A battery cabinet needs a carrier for its switchgear, 1,000 a year, between two uprights whose inner faces lie at x ±322.5 mm, flat from 44 to 76 mm ahead of the carrier's front face, with M8 holes 62 mm ahead at z 0 and ±80 (datum: middle of that face, z up). On it go a breaker (four M5, x -125 ±17.5, z -22 ±55), two insulators (M6 from behind, x -187 and -63, z 79), two guard cheeks (M6, x -275 and 25, z ±78), an earth bar (M6, x 177 and 273, z 65; stud heads of 15.8 mm at 207 and 243), a terminal rail (M5, x 62.5 and 137.5, z 0), two clips (M4, x 58 and 200, z -67) and a 12 mm grommet (102.6, 60). Flat insulation under the breaker spans z -132 to 160, roof bearers begin at z 113, and the toggle takes 60 N vertically, 110 mm ahead.

This is mainly a flat mounting face with many threads, held by uprights that stand ahead of it.

- **Material and process:** galvanised sheet, 2 mm, laser cut and bent. Bare zinc lets bolted parts share its earth.
- **Ends:** they turn forward 77 mm to reach the uprights' flats. Each has three 9 mm holes for M8.
- **Lips:** top and bottom edges turn back 15 mm to stiffen the sheet. Forward lips would hit the insulation, which runs past both edges.
- **Height:** 220 mm holds every fixing and stays 3 mm below the bearers.
- **Threads:** holes for self-clinching M4, M5 and M6 nuts, pressed in from behind, so the front stays flat.
- **Clearance:** 18 mm holes let the earth studs' heads sink in, so that the bar lies flat.
- **Load:** the toggle gives 60 N x 110 mm = 6.6 N m, or 60 N on each pair of breaker screws 110 mm apart.

The model, in CadQuery:

```python
"""Breaker plate. The origin is the middle of the front face."""

import cadquery as cq

BOTH = (-1, 1)
CLEAR = {4: 4.5, 5: 5.5, 6: 6.6, 8: 9, 10: 11}  # clearance holes, ISO 273 medium
CLINCH_HOLE = {4: 5.4, 5: 6.4, 6: 8.7}
PANEL_HOLE = 8  # for the insulators' M6 screws, with play to line them up
RELIEF = 0.5  # from a bend to the end of the flange next to it
WIDTH = 700
SKIN = 1.5
BODY_X = WIDTH / 2
FRAME_X = BODY_X - SKIN
UPRIGHT_STEP = 26
MOUNT_X = FRAME_X - UPRIGHT_STEP
BOLT_Y = 333
BEARER_L = 696
PLATE_Y, PLATE_Z, PLATE_H, PLATE_T, PLATE_LIP, PLATE_BOLT_RISE = 271, 1800, 220, 2, 15, 80
BREAKER_X = -125
BREAKER_Z = 1778
BREAKER_POLE = 35
BREAKER_HOLES = [(sx * BREAKER_POLE / 2, sy * 55) for sx in BOTH for sy in BOTH]
PAD_RISE = 71
BAR_RISE = 30
BAR_POST_X = 27
BAR_Z = BREAKER_Z + PAD_RISE + BAR_RISE
CHEEK_X = 135
CHEEK_SCREW = 15
CHEEK_SCREW_RISE = 78
GROMMET_HOLE = 12
EARTH_X = 225
EARTH_Z = 1865
EARTH_STUD_X, EARTH_STUD_ROOM, EARTH_SCREW_X = (-18, 18), 18, (-48, 48)  # a stud for the incoming conductor, and one for the frame's lead
RAIL_X = 100
RAIL_SCREW_X = 37.5
TERMINAL_W = 5.2
PILOT_GROMMET_X, PILOT_GROMMET_Z = RAIL_X + TERMINAL_W / 2, 1860
PROBE_X = 200
SIGNAL_CLIP_X = 58
SIGNAL_Z = 1722
INSULATOR_X = [BREAKER_X + s * (BREAKER_POLE + BAR_POST_X) for s in BOTH]
CHEEK_SCREW_AT = [(BREAKER_X + sx * (CHEEK_X + CHEEK_SCREW), PLATE_Z + sz * CHEEK_SCREW_RISE) for sx in BOTH for sz in BOTH]
EARTH_SCREW_AT = [(EARTH_X + x, EARTH_Z) for x in EARTH_SCREW_X]
RAIL_SCREW_AT = [(RAIL_X + s * RAIL_SCREW_X, PLATE_Z) for s in BOTH]
PLATE_NUT_AT = {5: [(BREAKER_X + x, BREAKER_Z + z) for x, z in BREAKER_HOLES] + RAIL_SCREW_AT, 6: CHEEK_SCREW_AT + EARTH_SCREW_AT}
SIGNAL_CLIP = dict(d=6, w=10, t=1.2, reach=11, m=4)


def holes(part, points, d):
    """Holes through the plate, at points in x and in height above the floor."""
    return (
        part.copyWorkplane(cq.Workplane("XZ"))
        .pushPoints([(x, z - PLATE_Z) for x, z in points])
        .circle(d / 2)
        .cutBlind(PLATE_T)
    )


def folded(plane, half, depth, t, length):
    """A sheet bent square into a channel, inside radius t: its web lies on the plane's x axis, and its flanges rise along y."""
    return (
        cq.Workplane(plane)
        .moveTo(-half, depth)
        .lineTo(-half, 2 * t)
        .tangentArcPoint((2 * t, -2 * t))
        .lineTo(half - 2 * t, 0)
        .tangentArcPoint((2 * t, 2 * t))
        .lineTo(half, depth)
        .lineTo(half - t, depth)
        .lineTo(half - t, 2 * t)
        .tangentArcPoint((-t, -t))
        .lineTo(-half + 2 * t, t)
        .tangentArcPoint((-t, t))
        .lineTo(-half + t, depth)
        .close()
        .extrude(length / 2, both=True)
    )


def cross_plate(half, height, reach, lip, t):
    """A plate across the cabinet, with its front face on y = 0. Its ends turn forward, and its lips back, away from the insulation."""
    edge = height / 2 - t
    inset = 2 * t + RELIEF
    ends = folded(cq.Plane((0, -t, 0), (1, 0, 0), (0, 0, 1)), half, reach + t, t, 2 * (edge - inset))
    lips = folded(cq.Plane((0, 0, 0), (0, 0, 1), (1, 0, 0)), height / 2, lip + t, t, 2 * (half - inset))
    return ends.union(lips)


plate = cross_plate(MOUNT_X, PLATE_H, BEARER_L / 2 - PLATE_Y, PLATE_LIP, PLATE_T)
plate = plate.cut(
    cq.Workplane("YZ")
    .pushPoints([(BOLT_Y - PLATE_Y, k * PLATE_BOLT_RISE) for k in (-1, 0, 1)])
    .circle(CLEAR[8] / 2)
    .extrude(MOUNT_X, both=True)
)
plate = holes(plate, [(x, BAR_Z) for x in INSULATOR_X], PANEL_HOLE)
plate = holes(plate, [(EARTH_X + x, EARTH_Z) for x in EARTH_STUD_X], EARTH_STUD_ROOM)
plate = holes(plate, [(PILOT_GROMMET_X, PILOT_GROMMET_Z)], GROMMET_HOLE)
plate = holes(plate, [(x, SIGNAL_Z + SIGNAL_CLIP["reach"]) for x in (SIGNAL_CLIP_X, PROBE_X)], CLINCH_HOLE[4])
for m, points in PLATE_NUT_AT.items():
    plate = holes(plate, points, CLINCH_HOLE[m])

result = plate
```
